- Plug pin for the positive leg of a type K thermocouple, fixed to the end of a wire.
- Datum: the socket's mouth.
- Socket (miniature flat type): takes a pin 2.3 mm wide and 0.8 mm thick, reaching 12.7 mm in. The slot ends at 12.2 mm, and only a 2.2 mm wide channel continues. This pin must not touch that end; its neighbour is the stop.
- In the socket, a sloping spring presses the pin on a flat contact with about 5 N. The pin has to wedge them apart.
- Wire: 1.3 mm, same polarity, ending 0.5 mm before the mouth. A ceramic tube round it ends 7.5 mm before the mouth.
- 10 N along the axis. One pin works in vacuum, with 450 °C bakes.
- 2,000 a year.

To add no voltage of its own, the pin is cut from type KP strip. The socket sets the 0.8 mm thickness and 2.3 mm width, so a laser-cut flat blank with no bends is enough.

The blade is 18.7 mm long. Its heel starts 6 mm before the mouth, 1.5 mm clear of the ceramic tube, and overlaps the wire by 5.5 mm for resistance welding.

The tip is a full half round. Where it has narrowed to 2.2 mm it is 11.9 mm in, about 0.3 mm short of the slot's end, so it passes into the channel and never bottoms.

Both faces of the tip are bevelled at 15°, 0.25 mm deep. That leaves a 0.3 mm edge, which slips between spring and contact and wedges them apart. Tumbling takes off the burrs.

CAD program (FreeCAD, mm):

```python
"""Positive blade."""

import math

import FreeCAD as App
import Part
from FreeCAD import Vector

NARROW = 2.3
BLADE_T = 0.8
BLADE_OUT = 6
BLADE_IN, TIP_BEVEL, BEVEL_ANGLE = 12.7, 0.25, 15


def bevel(x, z, depth, along, into):
    """The wedge that is ground off a strip's corner at x, z; along and into are the signs of the way to the metal."""
    corner = Vector(x, -NARROW, z)
    wedge = Part.makePolygon([
        corner,
        corner + Vector(along * depth / math.tan(math.radians(BEVEL_ANGLE)), 0, 0),
        corner + Vector(0, 0, into * depth),
        corner,
    ])
    return Part.Face(wedge).extrude(Vector(0, 2 * NARROW, 0))


width = NARROW
r = width / 2
tip_x = BLADE_IN - r

sides = Part.makePolygon([
    Vector(tip_x, r, 0),
    Vector(-BLADE_OUT, r, 0),
    Vector(-BLADE_OUT, -r, 0),
    Vector(tip_x, -r, 0),
])
tip = Part.Arc(Vector(tip_x, -r, 0), Vector(BLADE_IN, 0, 0), Vector(tip_x, r, 0)).toShape()
blade = Part.Face(Part.Wire(sides.Edges + [tip])).extrude(Vector(0, 0, BLADE_T))
blade = blade.cut(bevel(BLADE_IN, 0, TIP_BEVEL, -1, 1))
blade = blade.cut(bevel(BLADE_IN, BLADE_T, TIP_BEVEL, -1, -1))

result = blade
Part.show(result)
```
